This housing carries a live pin, 1000 V and 30 A, through a box wall outdoors. All in mm from the mating face.

- Mating nose: 8.0 diameter, 22.5 long; first 4.5 is 9.2, with a 1.5 O-ring in a 7.3 groove at 2.4.
- Two opposed latch arms: 5.6 wide, 6.4 to 7.9 off axis, ending at 11.3. Hooks reach 8.5 off axis and catch at 7.3, undercut 15 degrees.
- Contact, from behind: pin 4.0 from 11.5; cone to 5.5 between 24.0 and 25.2; barbs 6.3 over, ending at 29.5; crimp within a 7.5 circle, ending at 43.
- Spring retainer: stands on a step at 29.5, grips a 7.15 bore to 36.9.
- Wall: 1 to 4 thick, at most 45 out, hole 12.2; M12 x 1.5 nut 5 high, washer 1.2 when squeezed.

Pull 50 N, 115 °C, class V-0. We need 500,000 a year.

V-0 at 115 °C, with a mouth that must hold its size in the wet, leads to flame-retardant polycarbonate, good to 120 °C. It is injection moulded, parted through the axis, with a slide from each end; the two cores meet at a collar.

- The 9.7 mm mouth squeezes the cord by about 20%. Its 10.5 mm lead-in is wider than the fitted ring.
- The collar's 4.2 mm hole guides the pin, and a conical face behind the hole stops the pin's cone.
- A slot on each side runs through a bridge 6.9 mm long. The hooks catch behind it with 0.55 mm of overlap, and its 15 degree undercut draws them outward under a pull.
- Each window runs on to 12.4 mm, so fingers reach the hooks; its floor stops an overbent arm.
- Pockets core the thick flanks but leave about 1.3 mm round the bore.
- The shank starts at 37.3 mm and is 15 mm long. Washer, wall and nut use up to 10.2 mm, and it covers the crimp by 9.3 mm.

The part in FreeCAD (millimetres):

```python
"""Window housing."""

import FreeCAD as App
import Part
from FreeCAD import Vector
from math import copysign, radians, tan

DRAFT = 0.5
TAPER = 2 * tan(radians(DRAFT))  # of a cored bore, on the diameter; bores that guide have half of it
CROWN = tan(radians(2))  # end faces that the halves form are flat cones, for draft
BODY_D, FLATS, SLEEVE_D, BAND_D, EDGE = 18.8, 11, 12, 14.7, 0.3
WINDOW_BODY = 37.3
RIM_L, BAND_FROM, BAND_TO, GRIP_L = 1.3, 6, 9.5, 12  # from the shoulder
SEAT_D, SEAT_H, NOTCH_W, NOTCH_L = 17.2, 0.1, 8.8, 0.8
POCKET_OUT, POCKET_R = 7.35, 0.9
SHORT_IN, SHORT_FROM, SHORT_KNEE, SHORT_TO = 5.2, 2.2, 5.8, 10.3  # from the shoulder
LONG_IN, LONG_FROM, LONG_TO = 4.25, 13.9, 25.4
WEB = 2  # between upper and lower pockets
EJECTOR_D = 1.9
EJECTOR_DEPTH = 0.1
BRIDGE_EJECTOR = 2.5
POCKET_EJECTOR = 15.6
EJECTOR_Y = 6.3
TIP_EJECTOR = 13.6
THREAD_D, PITCH, TURNS, THREAD_END, THREAD_PHASE = 12, 1.5, 7, 11.4, -30
THREAD_PLAY = 0.15  # off the shank's diameter, within class 6g
SHANK_L, TIP_D, NECK_D, NECK_L, WIRE_BORE = 15, 10, 11, 1.6, 7.9
MOUTH_D = 9.7
MOUTH_L = 5
LEAD_D, LEAD_L = 10.5, 0.8  # the mouth's lead-in is wider than the fitted O-ring
BORE_D, BORE_L = 8.1, 23
HOLE_D, COLLAR_L = 4.2, 1  # a collar in the bore's floor guides the pin
BRIDGE_L, WINDOW_L, WINDOW_FLOOR, WINDOW_BEVEL, WINDOW_RIDGE, BRIDGE_BEVEL = 6.9, 5.5, 5.35, 1.2, 0.3, 0.5
SLOT_IN, SLOT_OUT, SLOT_H = 5.65, 7.95, 6.4
RAKE = tan(radians(15))  # hook and bridge are undercut alike, so that a pull draws the hook outward
PIN_SHANK = 12.5
CONE_L = 1.2
BARB_L = 2.5
PIN_BARBS = 18
PIN_AT = BORE_L + COLLAR_L - PIN_SHANK
LEG_L = 5.4
HOOP_L = 1
CLAW_L = 1
RETAINER_L = LEG_L + HOOP_L + CLAW_L
GUIDE_D, BARB_ROOM, RETAINER_SEAT, SEAT_PAST = 5.65, 6.5, 7.15, 1  # the steps of the rear bore
PIN_STEP = PIN_AT + PIN_BARBS
ORIGIN, X, Y, Z = Vector(0, 0, 0), Vector(1, 0, 0), Vector(0, 1, 0), Vector(0, 0, 1)


def outline(corners, inset=0):
    """A closed wire in XY, anticlockwise through (x, y) or (x, y, fillet), with its sides moved inward by inset."""
    points = [Vector(corner[0], corner[1], 0) for corner in corners]
    stops = []
    for i, corner in enumerate(corners):
        before = (points[i] - points[i - 1]).normalize()
        after = (points[(i + 1) % len(points)] - points[i]).normalize()
        n1, n2 = Vector(-before.y, before.x, 0), Vector(-after.y, after.x, 0)
        miter = (n1 + n2) * (1 / (1 + n1.dot(n2)))
        if len(corner) == 3:
            radius = copysign(corner[2], before.cross(after).z)  # negative in a hollow corner
            centre = points[i] + miter * radius
            radius -= inset
            middle = (n1 + n2).normalize()
            stops.append((centre - n1 * radius, centre - middle * radius, centre - n2 * radius))
        else:
            stops.append((points[i] + miter * inset,))
    edges = []
    for i, stop in enumerate(stops):
        if len(stop) == 3:
            edges.append(Part.Arc(*stop).toShape())
        edges.append(Part.LineSegment(stop[-1], stops[(i + 1) % len(stops)][0]).toShape())
    return Part.Wire(edges)


def drafted(corners, start, stop, draft):
    """A prism from z = start to z = stop that narrows by the draft angle."""
    inset = abs(stop - start) * tan(radians(draft))
    return Part.makeLoft([outline(corners).translated(Z * start), outline(corners, inset).translated(Z * stop)], True, True)


def paired(shape, normal):
    """A shape and its mirror image."""
    return shape.fuse(shape.mirror(ORIGIN, normal))


def turned(*skin):
    """A body of revolution about x, from (x, diameter) or (x, diameter, fillet) along its skin."""
    half = [(skin[-1][0], 0)] + [(x, d / 2, *radius) for x, d, *radius in reversed(skin)] + [(skin[0][0], 0)]
    return Part.Face(outline(half)).revolve(ORIGIN, X, 360)


def thread(shoulder):
    """The ridge of a shank's right-hand thread, from the neck to its run-out."""
    first, foot = shoulder + THREAD_END - TURNS * PITCH, TIP_D / 2 - 0.05
    height = (THREAD_D - THREAD_PLAY) / 2 - foot
    crest = PITCH / 16
    root = crest + height / tan(radians(60))
    tooth = Part.makePolygon([Vector(first - root, 0, foot), Vector(first + root, 0, foot),
                              Vector(first + crest, 0, foot + height), Vector(first - crest, 0, foot + height),
                              Vector(first - root, 0, foot)])
    helix = Part.makeHelix(PITCH, PITCH, TIP_D / 2)
    helix.Placement = App.Placement(Vector(first, 0, 0), App.Rotation(Vector(1, 0, 1), 180))
    turn = helix.makePipeShell([tooth], True, True)
    turns = [turn.translated(X * (k * PITCH)) for k in range(TURNS)]
    ridge = turns[0].multiFuse(turns[1:])
    run_out = Part.Face(tooth.translated(X * (TURNS * PITCH))).revolve(Vector(0, 0, TIP_D / 3), X, 90)
    ridge = ridge.fuse(run_out)
    ridge = ridge.cut(Part.makeBox(NECK_L - 0.1, 2 * THREAD_D, 2 * THREAD_D, Vector(shoulder, -THREAD_D, -THREAD_D)))
    return ridge.rotated(ORIGIN, X, THREAD_PHASE)


def rear_core(shoulder, start, stop, cone, step):
    """A housing's bore: the pin's hole, the contact's stop, its guide, room for its barbs, the retainer's seat, and room for crimp and wire."""
    guide, room, seat, end = stop + cone, step - BARB_L - EDGE, step + RETAINER_L + SEAT_PAST, shoulder + SHANK_L
    return turned((start, HOLE_D), (stop, HOLE_D + TAPER * (stop - start)), (guide, GUIDE_D), (room - 2 * EDGE, GUIDE_D + TAPER / 2 * (room - guide)),
                  (room, BARB_ROOM), (step, BARB_ROOM + TAPER * BARB_L), (step, RETAINER_SEAT - TAPER / 2 * (seat - step)), (seat, RETAINER_SEAT),
                  (seat + 2 * EDGE, WIRE_BORE - TAPER / 2 * (end - seat)), (end, WIRE_BORE))


def pin_bore():
    return rear_core(WINDOW_BODY, BORE_L, BORE_L + COLLAR_L + EDGE / 3, CONE_L, PIN_STEP)


def mouth_core():
    """The window housing's mouth, bore and latch slots."""
    core = turned((0, LEAD_D), (LEAD_L, MOUTH_D), (MOUTH_L, MOUTH_D - TAPER * MOUTH_L), (MOUTH_L, BORE_D + 3 * EDGE),
                  (MOUTH_L + EDGE, BORE_D + TAPER / 2 * (BORE_L - MOUTH_L)), (BORE_L, BORE_D, EDGE))
    slot = drafted([(SLOT_IN, -SLOT_H / 2), (SLOT_OUT, -SLOT_H / 2), (SLOT_OUT, SLOT_H / 2), (SLOT_IN, SLOT_H / 2)],
                   BRIDGE_L + EDGE, 0, -DRAFT)
    slots = paired(slot, X).rotated(ORIGIN, Vector(1, 1, 1), 120)  # x, y, z become y, z, x
    return core.fuse(slots)


def body(shoulder):
    """The housing before its bores, windows and long pockets are cut: grip, flanks, short pockets, shoulder and threaded shank."""
    seat, end = shoulder - CROWN * (SEAT_D - NECK_D) / 2, shoulder + SHANK_L
    rim = seat - SEAT_H - CROWN * (BODY_D - SEAT_D) / 2
    part = turned((0, BODY_D - EDGE), (EDGE / 2, BODY_D), (rim - EDGE / 2, BODY_D), (rim, BODY_D - EDGE),
                  (shoulder - SEAT_H, NECK_D)).rotated(ORIGIN, X, 90)

    # the flats, with sleeve and band standing out of them
    past = shoulder + BAND_FROM - 2 * RIM_L  # the band's cone runs on through the rim
    grip = turned((0, SLEEVE_D), (shoulder - GRIP_L, SLEEVE_D), (shoulder - BAND_TO, BAND_D), (shoulder - BAND_FROM, BAND_D),
                  (past, 2 * BODY_D - BAND_D))
    flat = Part.makeBox(past, 2 * BODY_D, BODY_D, Vector(0, -BODY_D, FLATS / 2)).cut(grip)
    part = part.cut(flat).cut(flat.mirror(ORIGIN, Z))

    # two notches in the rim
    part = part.cut(Part.makeBox(NOTCH_L, NOTCH_W, 2 * BODY_D, Vector(shoulder - NOTCH_L, -NOTCH_W / 2, -BODY_D)))
    part = part.fuse(turned((shoulder - RIM_L, SEAT_D), (seat, SEAT_D), (shoulder, NECK_D, EDGE),
                            (shoulder + NECK_L, NECK_D), (shoulder + NECK_L, TIP_D), (end, TIP_D, EDGE)))

    pocket = drafted([(shoulder - SHORT_TO, SHORT_IN, POCKET_R), (shoulder - SHORT_KNEE, SHORT_IN, POCKET_R),
                      (shoulder - SHORT_FROM, POCKET_OUT, POCKET_R / 2), (shoulder - SHORT_TO, POCKET_OUT, POCKET_R)],
                     FLATS / 2, WEB / 2, DRAFT)
    part = part.cut(paired(paired(pocket, Y), Z))
    part = part.cut(Part.makeCylinder(EJECTOR_D / 2, 1, Vector(shoulder + TIP_EJECTOR, 0, TIP_D / 2 - 1.5 * EJECTOR_DEPTH)))
    return part.fuse(thread(shoulder))


rim, back = BODY_D / 2, BRIDGE_L + WINDOW_L

pocket = drafted([(LONG_FROM, LONG_IN, POCKET_R), (LONG_TO, LONG_IN, POCKET_R),
                  (LONG_TO, POCKET_OUT, POCKET_R), (LONG_FROM, POCKET_OUT, POCKET_R)], FLATS / 2, WEB / 2, DRAFT)
pockets = paired(paired(pocket, Y), Z)
pockets = pockets.cut(Part.makeCylinder(WINDOW_FLOOR, WINDOW_BODY, ORIGIN, X))  # the wall round the bore stays

window = drafted([(BRIDGE_L, WINDOW_FLOOR), (back, WINDOW_FLOOR), (back, SLOT_OUT + rim),
                  (BRIDGE_L - RAKE * rim, SLOT_OUT + rim), (BRIDGE_L, SLOT_OUT)], 0, FLATS / 2, -DRAFT)
ridge = Part.Face(Part.makePolygon([Vector(back - WINDOW_RIDGE, -BODY_D, 0), Vector(back + WINDOW_RIDGE, -BODY_D, -FLATS),
                                    Vector(back + WINDOW_RIDGE, -BODY_D, FLATS), Vector(back - WINDOW_RIDGE, -BODY_D, 0)]))
window = paired(window, Z).cut(ridge.extrude(Vector(0, 2 * BODY_D, 0)))
bevel = Part.Face(outline([(BRIDGE_L, rim - BRIDGE_BEVEL), (back, rim - WINDOW_BEVEL), (back + 2 * WINDOW_BEVEL, rim + WINDOW_BEVEL),
                           (BRIDGE_L - 2 * BRIDGE_BEVEL, rim + BRIDGE_BEVEL)])).revolve(ORIGIN, X, 360)
windows = paired(window, Y).fuse(bevel.rotated(ORIGIN, X, 90))

housing = body(WINDOW_BODY)
for room in (pockets, windows, mouth_core(), pin_bore()):
    housing = housing.cut(room)
for x, z in ((BRIDGE_EJECTOR, FLATS / 2 - EJECTOR_DEPTH), (POCKET_EJECTOR, WEB / 2 - EJECTOR_DEPTH)):
    for y in (-EJECTOR_Y, EJECTOR_Y):
        housing = housing.cut(Part.makeCylinder(EJECTOR_D / 2, 1, Vector(x, y, z)))

result = housing
Part.show(result)
```
